This piece closes the pan swivel of a fire monitor and leads the water on into the turning pipe. Heights run from the worm wheel's middle, up the pan axis; the jet always points to 180°.

Below is a 160 mm housing: face at 26, register bore 134, M6 threads on a 147 circle at 0, 45, 135, 180, 225 and 315°. Two 15 mm posts stand on the cap at 180 and 225°. Above, an 88.9 × 4 pipe is welded on at 89.

Inside stands a fixed journal, top at 68. It carries 38 balls of 8 mm on a 100 circle at 40, bearing at 45° against lift. They go in after the cap is on, and need grease. Seals of 3.5 cord sit in grooves of 90 root at 52.5 and 86 root at 63. A circlip fills a 117 circle up to 21.7.

In use: lift 6.3 kN, moment 0.57 kN·m, water at 0.8 MPa. At proof: 1.6 MPa and 10.6 kN. Outdoors. We need 300 a year.

The shape goes from a wide flange to a thin pipe neck, which would waste most of a bar, so it is investment cast in 304 and turned where it fits.

A 5 mm spigot centres it in the housing. Lift goes straight from pipe to balls, so the screws carry at most the moment: 0.57 / (4 × 0.0735) = 1.9 kN on the worst.

The bores step down from 100 at the balls to 96 and 92 at the seals, with tapered lead-ins. The seals therefore pass the race without rubbing on it. A 2.5 mm weep hole between them shows a leak of the water seal.

The 124 mm neck leaves 8 mm of metal behind the race. Above it the wall thins to the pipe's 4 mm, and this keeps the weld's heat away from seals and race. Balls enter through an M10 hole at 90°, square to the jet, where its moment loads the row least. An M6 grease hole meets the race's idle flank.

The part in build123d (millimetres):

```python
"""Swivel cap."""

import math
from build123d import *

PIPE_D, PIPE_WALL, BEND_R = 88.9, 4, 114  # DN80 pipe and long-radius butt-weld fittings, EN 10253
PAN_Z = 112  # middle of the pan wheel; this and TILT_Z, the tilt axis, are heights over the fire main's flange, but the cap is drawn from the wheel's middle
TILT_Z = 315
PIPE_BORE = PIPE_D - 2 * PIPE_WALL
WIDE_SLIP = 0.09
PITCH = {2.5: 0.45, 3: 0.5, 4: 0.7, 5: 0.8, 6: 1, 10: 1.5, 12: 1.75}
CLEAR = {3: 3.4, 4: 4.5, 5: 5.5, 6: 6.6}
BALL_D, RACE_R, CONTACT_ANGLE = 8, 4.15, 45
RACE_PLAY, RACE_RELIEF = 0.03, 0.4  # along the axis: the play of each loaded flank, and how far the idle flank stands back
LOW_D, LOW_Z, LOW_BALLS = 110, -24, 42
TOP_D, TOP_Z, TOP_BALLS = 100, 40, 38
JOURNAL_TOP = 68
LEAD_IN = (0.7, 2)
GUARD_SEAL = (96, 52.5)
WATER_SEAL = (92, 63)
SEAL_SHOULDER, WEEP_D, WEEP_Z = 6, 2.5, 56  # a leak of the water seal drips out before the guard seal
CIRCLIP_ROOM = (119, 24)
HOUSING_D = 160
HOUSING_TOP = 26
CHAMBER_D = 134
NIPPLE_OFF_RACE = 3.5
NIPPLE_THREAD = 7.5
PAD_ANGLE, FEED_AT = 120, 90  # the balls go into housing and cap where the jet loads their rows least
CAP_FACE, CAP_SHOULDER, CAP_NECK_D, CAP_SPIGOT = 34, 75, 124, 5
CAP_PCD, CAP_ANGLES = 147, ((0, 45, 135, 180, 225, 315), (60, 100, 135, 180, 225, 315))  # this cap's, then those of the tilt swivel's cap, which isn't built here
BELOW = (Align.CENTER, Align.CENTER, Align.MAX)


def polar(radius, angle):
    return radius * math.cos(math.radians(angle)), radius * math.sin(math.radians(angle))


def segments(corners):
    """The lines and arcs (start, end, centre or None) round corners (r, z) or (r, z, "C1" for a chamfer, "R3" for a radius)."""
    spots, cuts = [Vector(*c[:2]) for c in corners], []
    for k, corner in enumerate(corners):
        here = spots[k]
        if len(corner) == 2:
            cuts.append((here, here, None))
            continue
        back, on = (spots[k - 1] - here).normalized(), (spots[(k + 1) % len(spots)] - here).normalized()
        size, half, arc = float(corner[2][1:]), math.acos(back.dot(on)) / 2, corner[2][0] == "R"
        leg = size / math.tan(half) if arc else size
        cuts.append((here + back * leg, here + on * leg, here + (back + on).normalized() * (size / math.sin(half)) if arc else None))
    path = [part for cut, after in zip(cuts, cuts[1:] + cuts[:1]) for part in (cut, (cut[1], after[0], None))]
    return [part for part in path if (part[0] - part[1]).length > 1e-6]


def section(corners, plane=Plane.XZ):
    with BuildSketch(plane) as sketch:
        with BuildLine():
            for start, end, centre in segments(corners):
                if centre is None:
                    Line(start, end)
                else:
                    ThreePointArc(start, centre + ((start + end) / 2 - centre).normalized() * (start - centre).length, end)
        make_face()
    return sketch.sketch


def face_at(origin, normal, x_dir=None):
    return Location(Plane(origin, x_dir=x_dir, z_dir=normal))


def radial(radius, angle, z):
    """A place on a round face, looking outward."""
    return face_at((*polar(radius, angle), z), (*polar(1, angle), 0), (0, 0, 1))


def at(spots, z):
    return [Pos(x, y, z) for x, y in spots]


def drilled(diameter, depth):
    Cylinder(diameter / 2, depth, align=BELOW, mode=Mode.SUBTRACT)


CAP_TOP = TILT_Z - BEND_R - PAN_Z
LOW_ROW, TOP_ROW = BALL_ROWS = (LOW_D, LOW_Z, LOW_BALLS, 1), (TOP_D, TOP_Z, TOP_BALLS, -1)
OUTER = 1


def race_of(row, side):
    """The radius on which a race's two flanks have their centres, and the heights of these: the loaded flank's, then the idle one's."""
    (diameter, z, _, outer_flank), aside = row, (RACE_R - BALL_D / 2) * math.sin(math.radians(CONTACT_ANGLE))
    loaded = z - side * outer_flank * (aside - RACE_PLAY)
    return diameter / 2 - side * aside, loaded, loaded - side * outer_flank * RACE_RELIEF


def race(row, side):
    radius, *heights = race_of(row, side)
    with BuildSketch(Plane.XZ, mode=Mode.PRIVATE) as groove:
        with Locations((radius, sum(heights) / 2)):
            SlotCenterToCenter(RACE_RELIEF, 2 * RACE_R, rotation=90)
    revolve(groove.sketch, Axis.Z, mode=Mode.SUBTRACT)


CAP_HOLES = [[polar(CAP_PCD / 2, angle) for angle in angles] for angles in CAP_ANGLES]
TOP_NIPPLE = radial(CAP_NECK_D / 2, PAD_ANGLE, TOP_Z + NIPPLE_OFF_RACE)
TOP_FEED = (TOP_NIPPLE, (CAP_NECK_D - TOP_D) / 2 + 1)


def grease_way(place, depth):
    with Locations(place):
        drilled(6, NIPPLE_THREAD)
        drilled(6 - PITCH[6], depth)


def seal_bore(seal, outer_d):
    """The corners of a seal's bore, from its lead-in out to the wider bore before it."""
    radius, step = seal[0] / 2, seal[1] - SEAL_SHOULDER + 1
    return [(radius, step + LEAD_IN[1]), (radius + LEAD_IN[0], step), (outer_d / 2, step)]


CAP_FOOT, CAP_FLOOR = HOUSING_TOP - CAP_SPIGOT, JOURNAL_TOP + 1
CAP = [(CIRCLIP_ROOM[0] / 2, CAP_FOOT), ((CHAMBER_D - WIDE_SLIP) / 2, CAP_FOOT, "C0.8"), ((CHAMBER_D - WIDE_SLIP) / 2, HOUSING_TOP), (HOUSING_D / 2, HOUSING_TOP, "C0.5"),
       (HOUSING_D / 2, CAP_FACE, "C1"), (CAP_NECK_D / 2, CAP_FACE, "R1"), (CAP_NECK_D / 2, CAP_SHOULDER - 4, "R6"), (PIPE_D / 2, CAP_SHOULDER + 2, "R4"), (PIPE_D / 2, CAP_TOP),
       (PIPE_BORE / 2, CAP_TOP), (PIPE_BORE / 2, CAP_FLOOR), (WATER_SEAL[0] / 2, CAP_FLOOR), *seal_bore(WATER_SEAL, GUARD_SEAL[0]), *seal_bore(GUARD_SEAL, TOP_D),
       (TOP_D / 2, CIRCLIP_ROOM[1], "C1"), (CIRCLIP_ROOM[0] / 2, CIRCLIP_ROOM[1])]
holes = CAP_HOLES[0]

with BuildPart() as cap:
    revolve(section(CAP), Axis.Z)
    race(TOP_ROW, OUTER)
    with Locations(*at(holes, CAP_FACE)):
        drilled(CLEAR[6], CAP_FACE - HOUSING_TOP)
    for diameter, z in ((10, TOP_Z), (WEEP_D, WEEP_Z)):
        with Locations(radial(CAP_NECK_D / 2, FEED_AT, z)):
            drilled(diameter, CAP_NECK_D / 4)
    grease_way(*TOP_FEED)

result = cap.part
```
